When a robot's base joint overruns, a steel lug runs along a curved groove and must be caught before it hits the groove's end. Design the piece that catches it.

Measured from the joint's axis, the groove runs from radius 91 to 102 mm. It is 20 mm deep under a steel ring, and its outer end corners have a radius of 4.2 mm. It has no inner wall: it opens into the bore that holds the joint's reducer, whose flange has its rim at radius 87.5 and its top 12.2 mm above the groove's floor. The gap round the flange, 3.5 mm wide and 1.8 mm deeper than the groove, runs on past the groove's ends. The lug fills radius 89 to 101.5 and reaches to 0.5 mm above the floor. It must make contact 55° before the groove's end.

Allow for 200 J in one hit and keep the force near 12 kN. The piece lies loose in the groove, greasy and out of sight, and must drop in from above. Each arm has one at both ends of travel: 40 a year.

Stopping 200 J at a mean of about 6.7 kN takes 30 mm of squeeze, so the buffer has to be long and elastic. Hard polyurethane, 65 Shore D, does this without a spring or a housing. Forty a year do not pay for a mould, so it is milled from a block.

It fills the whole 55° between groove end and contact point. That is about 91 mm along its middle, so a full hit uses a third of its length.

Squeezed polyurethane keeps its volume and must swell somewhere. The section is therefore 13.6 mm wide and 15.88 mm high in a space of 14.5 by 20, which leaves 4.1 mm above it and 0.8 mm at the flange's rim. Only 0.1 mm is left at the outer wall, which guides it. The 4.2 mm corners match the groove's end. With the gap's extra depth, the space out to the rim is full at 27% squeeze, short of that third, and the rest must swell inward over the flange, so the 12 kN limit must be proved by test. The inner 2.7 mm of the buffer has no end wall behind it, only the gap round the flange. The same test must show that a full hit does not force the polyurethane past the groove's end.

CAD program (CadQuery, mm):

```python
"""J1 stop buffer."""

import math
import cadquery as cq


def sin(angle):
    return math.sin(math.radians(angle))


def cos(angle):
    return math.cos(math.radians(angle))


def polar(r, angle, centre=(0, 0)):
    return centre[0] + r * cos(angle), centre[1] + r * sin(angle)


def both(size, middle=0):
    return middle - size, middle + size


def sector(inner, outer, first, last, r):
    """The part of a ring between two angles, with corners of radius r."""
    def corner(radius, angle, way):
        return (*polar(radius, angle + way * math.degrees(math.asin(r / radius))), r)

    far, near = outer - r + 0.01, inner + r + 0.01
    return [corner(far, first, 1), (0, 0, outer), corner(far, last, -1), corner(near, last, -1), (0, 0, -inner), corner(near, first, 1)]


def tangents(corners):
    """The straight runs of an outline that goes anticlockwise round circles (u, v, r); r < 0 is a hollow corner."""
    runs = []
    for (u0, v0, r0), (u1, v1, r1) in zip(corners, corners[1:] + corners[:1]):
        out = math.degrees(math.atan2(v1 - v0, u1 - u0) - math.acos((r0 - r1) / math.hypot(u1 - u0, v1 - v0)))
        runs.append((polar(r0, out, (u0, v0)), polar(r1, out, (u1, v1)), out))
    return runs


def outline(corners):
    """The closed wire of that outline, on XY."""
    runs = tangents(corners)
    wire = cq.Workplane("XY").moveTo(*runs[0][0])
    for (_, end, out), (after, _, next_out), (u, v, r) in zip(runs, runs[1:] + runs[:1], corners[1:] + corners[:1]):
        sweep = (next_out - out) % 360 if r > 0 else -((out - next_out) % 360)
        wire = wire.lineTo(*end).threePointArc(polar(r, out + sweep / 2, (u, v)), after)
    return wire.close()


GROOVE_R = (87, 102)
GROOVE_CORNER = 4.2
BUFFER_ANGLE = 55
BUFFER_H = 15.88
BUFFER = sector(GROOVE_R[0] + 1.3, GROOVE_R[1] - 0.1, *both(BUFFER_ANGLE / 2), GROOVE_CORNER)

result = outline(BUFFER).extrude(BUFFER_H)
```
